Three gears sit one behind another at a robot's elbow, each on its own concentric shaft. This is the middle one. Distances run rearward from the rear face of the bearing it rests against.

- That bearing is 35 x 62 x 14 mm. The part may touch only its inner ring, about Ø43 outside; the outer ring turns at another speed.
- Shaft Ø35, ending at 27 mm, with a low key 10 mm wide from 2 to 24 mm.
- Driving pinion: module 2, 35 teeth, 20°, at 18 to 40 mm, centre distance 110 mm.
- The part carries the outer ring of the inner shaft's bearing, 20 x 42 x 12 mm, at 28 to 40 mm.
- The next gear's teeth begin at 48 mm.
- A neighbouring pinion is withdrawn rearward past the part, 78 mm from the axis.
- Peak torque 52 N m, up to 1,400 rpm, in grease.
- It must come off with a puller.
- 400 a year.

A 110 mm centre distance with a 35-tooth pinion gives 75 teeth and a tip diameter of 154. That leaves 1 mm for the neighbouring pinion to slide past. The tooth force is 52 / 0.075 = 690 N, so a 20 mm face is ample.

The gear is turned and hobbed from 16MnCr5, its keyway broached, then case-hardened and ground in its seats. The keyway runs through the whole Ø35 bore, so a plain broach can cut it. Its corners lie 21.4 mm from the axis, so on its way through the broach also scores the rear bearing's seat in two places, 2 mm wide and 0.4 mm deep, which the model doesn't show. The bearing's ring bridges them.

The front of the hub steps down from Ø54 to Ø42 for its last 2 mm. Only that nose touches the inner ring, and the larger hub stays clear of the outer one. A closed nose would be too thin over the keyway: at most 0.2 mm of steel would be left there, and the keyway's corners would break through. This sliver would harden right through and could snap off into the grease, so before hardening the nose is milled away over the keyway, 10 mm wide and for its whole 2 mm length. At the rear a 41.98 mm seat, 12 mm deep, grips the inner shaft's bearing, whose outer ring turns with the gear. Two Ø14 holes on Ø106 take the puller.

The model, in build123d:

```python
"""J5 gear. z points forward along the axis; the rear face of the bearing that it rests against is at z = -45."""

import math
from typing import NamedTuple
from build123d import *

LEAD = 0.8  # lead-in chamfer of seats and shaft ends
REAMING = 0.3  # left in a drilled hole
WAYS = {"+X": ((1, 0, 0), (0, 1, 0)), "-X": ((-1, 0, 0), (0, -1, 0)), "+Y": ((0, 1, 0), (1, 0, 0)),
        "-Y": ((0, -1, 0), (1, 0, 0)), "+Z": ((0, 0, 1), (1, 0, 0)), "-Z": ((0, 0, -1), (1, 0, 0))}
CUT = Mode.SUBTRACT


def facing(way, x=0, y=0, z=0):
    """The plane through a point that looks that way."""
    return Plane((x, y, z), x_dir=WAYS[way][1], z_dir=WAYS[way][0])


def polar(radius, angle):
    return radius * math.cos(math.radians(angle)), radius * math.sin(math.radians(angle))


def ring(circle, count, first=0, without=()):
    """Spots on a bolt circle."""
    return [polar(circle / 2, first + 360 * k / count) for k in range(count) if k not in without]


def spun(points, plane=Plane.XY):
    """A section (radius, height, corner radius if any) revolved about the plane's normal."""
    with BuildPart() as body:
        with BuildSketch(Plane.XZ) as section:
            with BuildLine():
                Polyline(*[p[:2] for p in points], close=True)
            make_face()
            for p in points:
                if len(p) > 2:
                    fillet(section.vertices().sort_by_distance(p[:2])[0], p[2])
        revolve(axis=Axis.Z)
    return plane * body.part


def profile(steps, inside=False):
    """The corners (radius, z) of a turned contour, given as (z, d, z, d, ..., z), with a lead-in at each free edge."""
    side, points = -1 if inside else 1, []
    for k in range(1, len(steps), 2):
        r = steps[k] / 2
        for z, other, way in ((steps[k - 1], k - 2, 1), (steps[k + 1], k + 2, -1)):
            rise = side * (r - steps[other] / 2) if 0 < other < len(steps) else 3 * LEAD
            lead = min(LEAD, rise / 2, (steps[k + 1] - steps[k - 1]) / 4) if r > 5 * inside and rise > 0.4 else 0
            points += [(r - side * lead, z), (r, z + way * lead)][::way] if lead else [(r, z)]
    return points


class Turned(NamedTuple):
    """A round piece along z: its outside and its bore, each as (z, d, z, d, ..., z)."""
    outside: tuple
    bore: tuple = ()

    def solid(self):
        return spun(profile(self.outside) + profile(self.bore or (self.outside[0], 0, self.outside[-1]), True)[::-1])


class Holes(NamedTuple):
    """Like holes drilled into a plane. thread: tapped so deep, at that pitch; sink: a counterbore (d, height) that stands on the plane; flat: without a point."""
    at: Plane
    spots: list
    d: float
    depth: float
    thread: float = 0
    sink: tuple = ()
    reamed: bool = False
    pitch: float = 0
    flat: bool = False

    def drill(self):
        return round(self.d - self.pitch - REAMING * self.reamed, 1)

    def places(self, height=0):
        return [self.at.location * Pos(u, v, height) for u, v in self.spots]

    def solids(self):
        r = self.d / 2
        core = self.drill() / 2
        point = [(0, -self.depth - (0 if self.flat else 0.6 * core)), (core, -self.depth)]
        step = [(core, -self.thread), (r, -self.thread)] if self.thread else [(r, -self.depth)] * self.reamed
        mouth = [(self.sink[0] / 2, 0), (self.sink[0] / 2, self.sink[1]), (0, self.sink[1])] if self.sink else [(0, 0)]
        hole = spun([*point, *step, (r, 0), *mouth])
        return [place * hole for place in self.places()]


def machine(cuts):
    """Takes seats, flats and holes out of the piece that is being built."""
    for drilled in (False, True):
        if solids := [solid for cut in cuts.values() if isinstance(cut, Holes) == drilled for solid in cut.solids()]:
            add(solids, mode=CUT)


KEYS = {20: (6, 2.5, 3.5), 24: (8, 3, 4), 25: (8, 3, 4), 35: (10, 3, 3), 55: (10, 3, 3)}  # parallel keys by shaft (the tubes take a low one): width, proud of it, sunk in it


def seat_d(d):
    """A ground shaft under inner rings and gears: k5 to m5."""
    return d + (0.01 if d == 20 else 0.02)


def ring_d(d):
    """The seat of an outer ring that turns with its gear or shaft: N6."""
    return d - 0.02


def hub_d(d):
    """The bore of a keyed gear: it slides up to its shoulder at 110 C, and comes off with a hand puller."""
    return round(seat_d(d) - d / 1800, 2)


def keyway_top(d):
    return d / 2 + KEYS[d][1] + 0.3


def keyway(d, start, end):
    """Broaches a hub on +x."""
    with Locations((0, 0, start)):
        Box(keyway_top(d), KEYS[d][0], end - start, align=(Align.MIN, Align.CENTER, Align.MIN), mode=CUT)


BACKLASH = 0.08
PRESSURE = math.radians(20)


def flank(module, teeth, count, over=0.0, backlash=BACKLASH):
    """Points of an involute flank from root to tip: radius, and angle from the tooth's middle in radians."""
    pitch = module * teeth / 2
    base, root, tip = pitch * math.cos(PRESSURE), pitch - 1.25 * module, pitch + module + over
    start = max(base, root)

    def half(radius):
        a = math.acos(min(base / radius, 1))
        return (math.pi * module / 2 - backlash) / (2 * pitch) + math.tan(PRESSURE) - PRESSURE - math.tan(a) + a

    return [(r, half(r)) for r in [root] * (base > root) + [start + (tip - start) * k / (count - 1) for k in range(count)]]


class Spur(NamedTuple):
    """A turned blank with hobbed teeth between two heights. keyed: (bore, from, to) of a broached keyway."""
    blank: Turned
    module: float
    teeth: int
    start: float
    end: float
    keyed: tuple = ()
    backlash: float = BACKLASH

    def solid(self):
        side = flank(self.module, self.teeth, 3, 0.2, self.backlash)
        edges = []
        for k in range(self.teeth):
            def spot(point, way, k=k):
                return polar(point[0], 360 * k / self.teeth + way * math.degrees(point[1]))
            for way in (-1, 1):
                edges.append(Edge.make_three_point_arc(*[spot(p, way) for p in side[-3:]]))
                edges += [Edge.make_line(spot(side[0], way), spot(side[1], way))] * (len(side) > 3)
            edges += [Edge.make_line(spot(side[-1], -1), spot(side[-1], 1)), Edge.make_line(spot(side[0], 1), spot(side[0], -1, k + 1))]
        gaps = Face(Wire.make_circle(side[-1][0] + 1)).cut(Face(Wire(edges)))
        with BuildPart() as gear:
            add(self.blank.solid())
            extrude(Plane.XY.offset(self.start) * gaps, amount=self.end - self.start, dir=(0, 0, 1), mode=CUT)
            if self.keyed:
                keyway(*self.keyed)
        return gear.part


def tip_d(module, teeth):
    return module * (teeth + 2)


def above(z):
    return facing("+Z", z=z)


WRIST_MODULE = 2
WRIST_TEETH = {4: (30, 80), 5: (35, 75), 6: (40, 70)}  # stepped, so that each motor's pinion passes outside the wheels behind its own


def spur(outside, bore, module, teeth, keyed=()):
    """None stands for the toothed step of the outside."""
    k = outside.index(None)
    return Spur(Turned((*outside[:k], tip_d(module, teeth), *outside[k + 1:]), bore), module, teeth, outside[k - 1], outside[k + 1], keyed)


J5_WHEEL = spur((-85, None, -65, 54, -47, 42, -45), (-85, ring_d(42), -73, hub_d(35), -45), WRIST_MODULE, WRIST_TEETH[5][1], (35, -73, -45))


def puller_holes(gear):
    return {"puller holes": Holes(above(gear.end), ring(106, 2, 90), 14, gear.end - gear.start + 1)}


def spot(place, x=0, y=0, z=0):
    return [round(v, 4) for v in (place * Pos(x, y, z)).position]


blank = J5_WHEEL
cuts = puller_holes(J5_WHEEL)

with BuildPart() as piece:
    add(blank.solid())
    machine(cuts or {})
    with Locations((0, 0, -47)):
        Box(22, KEYS[35][0], 3, align=(Align.MIN, Align.CENTER, Align.MIN), mode=CUT)  # opens the nose over the keyway, where only a sliver would be left

result = piece.part
```
